Design the box that holds a drill's control board and closes the electrics behind its panel. Depth is from the frame's outer side face; positions are from the panel's lower front corner, rearward and up.

- The frame's window is 89 × 109 mm, centred at 54, 66. Four M4 screws go through panel and box into the frame at 5.5, 5.5; 102.5, 5.5; 96.5, 126.5 and 5.5, 126.5.
- The panel is 1.5 mm sheet, 132 mm high, 108 mm wide at the bottom and up to 117.5 mm higher up. Its switches reach 32 mm back from its front.
- The board is 78 × 96 mm, with screws 70 × 88 mm apart. Parts and wires rise 19 mm from it, and pins stand out behind.
- A power supply fills the frame from 78 mm inward. In front of it, up to 33.5 mm from the corner, the wall of a cable bay stands from 60 mm inward. Wires must pass between these and the box.
- A 3.6 mm motor lead enters from above.

It holds 120 V and gets oil outside. 1,500 a year.

Switches, wires, board and pins need about 65 mm of depth. All of that inside the frame would leave barely 10 mm before the power supply, and would run into the cable bay. So the box stands 17.5 mm out of the frame, as a collar with the panel's outline, and goes 50 mm in as a well of 86 × 106 mm. That leaves 28 mm for wires before the power supply, but only 10 mm before the cable bay, so wires from the front slots lie side by side there.

It is moulded in flame-retardant PA6 with 30% glass, which insulates, with 2.4 mm walls and 0.7° of draft. The board sits on four posts at 40 mm deep, with 7.6 mm behind it for pins. Between board and switches there are about 25 mm.

Four tubes carry the panel screws through to the frame, so tightening them does not bend the collar. Six slots in the well's sides pass air and wires. They run out through the back, so the mould needs no slides for them. A small duct on top takes the motor lead; its 7 mm hole, for a grommet, is drilled.

The model, in FreeCAD:

```python
"""Control box. x points rearward, y up and z out of the frame, from its outer side face; depths in the frame are negative."""

import math

import FreeCAD as App
import Part
from FreeCAD import Vector

PANEL_OUTLINE = [(0, 0), (108, 0), (117.5, 92), (100, 132), (0, 132)]
PANEL_R = 3
PANEL_SCREWS = [(5.5, 5.5), (102.5, 5.5), (96.5, 126.5), (5.5, 126.5)]
WELL, WELL_W, WELL_H, WELL_DEEP = (54, 66), 86, 106, 50
WELL_R = 9
COLLAR = 17.5
BOARD_W = 78
BOARD_H = 96
BOARD_R = 4
BOARD_Z = -40
DUCT = (66, 26, 12)  # middle, width, height
DUCT_R = 3
BOX_WALL = 2.4


def lean(height, taper):
    """How far a side with this taper, in degrees, comes in over this height."""
    return abs(height) * math.tan(math.radians(taper))


def rectangle(width, height, at, z=0):
    """A rectangle about this middle."""
    x, y = at
    dx, dy = width / 2, height / 2
    corners = [(x - dx, y - dy), (x + dx, y - dy), (x + dx, y + dy), (x - dx, y + dy)]
    return Part.makePolygon([Vector(px, py, z) for px, py in corners + corners[:1]])


def rounded_block(core, radius, z, height, taper=0.7):
    """A block from z over this height, with its corners rounded about those of the core and its sides tapered."""
    start = core.makeOffset2D(radius)
    end = core.makeOffset2D(radius - lean(height, taper))
    start.translate(Vector(0, 0, z))
    end.translate(Vector(0, 0, z + height))
    return Part.makeLoft([start, end], True, True)


def square_block(width, depth, at, z, height, taper=0.7):
    """A block from z over this height, with sharp corners and tapered sides."""
    inset = 2 * lean(height, taper)
    start = rectangle(width, depth, at, z)
    end = rectangle(width - inset, depth - inset, at, z + height)
    return Part.makeLoft([start, end], True, True)


def panel(radius, z, height):
    """The panel's outline extruded from z, with its corners at this radius about the same centres."""
    points = [Vector(x, y, 0) for x, y in PANEL_OUTLINE + PANEL_OUTLINE[:1]]
    core = Part.makePolygon(points).makeOffset2D(-PANEL_R)
    return rounded_block(core, radius, z, height)


def oblong(width, depth, radius, at, z, height):
    """A rectangle with rounded corners, extruded from z."""
    core = rectangle(width - 2 * radius, depth - 2 * radius, at)
    return rounded_block(core, radius, z, height)


def box_room():
    upper = panel(PANEL_R - BOX_WALL, COLLAR, BOX_WALL - COLLAR)
    lower = oblong(
        WELL_W - 2 * BOX_WALL,
        WELL_H - 2 * BOX_WALL,
        WELL_R - BOX_WALL,
        WELL,
        BOX_WALL,
        -WELL_DEEP,
    )
    return upper.fuse(lower)


def box_slots():
    # Slots for air and wires
    return [
        square_block(9, 12, (WELL[0] + dx, WELL[1] + dy), -WELL_DEEP, WELL_DEEP - 14)
        for dx in (-(WELL_W + 1) / 2, (WELL_W + 1) / 2)
        for dy in (-20, 0, 20)
    ]


def tapered_pins(points, d, z, height, taper):
    """Round pins from z over this height, d across where they start."""
    direction = Vector(0, 0, 1 if height > 0 else -1)
    end_r = d / 2 - lean(height, taper)
    return [
        Part.makeCone(d / 2, end_r, abs(height), Vector(x, y, z), direction)
        for x, y in points
    ]


def panel_discs(d, z, height, taper):
    return tapered_pins(PANEL_SCREWS, d, z, height, taper)


def board_discs(d, z, height, taper):
    dx = BOARD_W / 2 - BOARD_R
    dy = BOARD_H / 2 - BOARD_R
    points = [(WELL[0] + i * dx, WELL[1] + j * dy) for i in (-1, 1) for j in (-1, 1)]
    return tapered_pins(points, d, z, height, taper)


box = panel(PANEL_R, COLLAR, -COLLAR)
box = box.fuse(oblong(WELL_W, WELL_H, WELL_R, WELL, 0, -WELL_DEEP))

# takes the feed motor's lead
duct = oblong(DUCT[1], DUCT[2] + 4, DUCT_R, (DUCT[0], 130 + DUCT[2] / 2), COLLAR, -COLLAR)
box = box.fuse(duct)

box = box.cut(box_room())
duct_room = square_block(
    DUCT[1] - 2 * BOX_WALL,
    DUCT[2] + 2,
    (DUCT[0], 133 + DUCT[2] / 2),
    0,
    COLLAR - BOX_WALL,
)
box = box.cut(duct_room)

# Screw posts for the panel
box = box.fuse(panel_discs(8.4, 1, COLLAR - 1, 0.7))
box = box.cut(panel_discs(4.7, 0, COLLAR, 0.5))

# Screw posts for the board
box = box.fuse(board_discs(6.4, 1 - WELL_DEEP, BOARD_Z + WELL_DEEP - 1, 1))
box = box.cut(board_discs(2.4, BOARD_Z, 1.6 - WELL_DEEP - BOARD_Z, 0.5))

box = box.cut(box_slots())

# Hole for the lead, from the duct into the box
lead_hole = Part.makeCylinder(7 / 2, 7, Vector(DUCT[0], 133, 8.5), Vector(0, -1, 0))
box = box.cut(lead_hole)

result = box.removeSplitter()
Part.show(result)
```
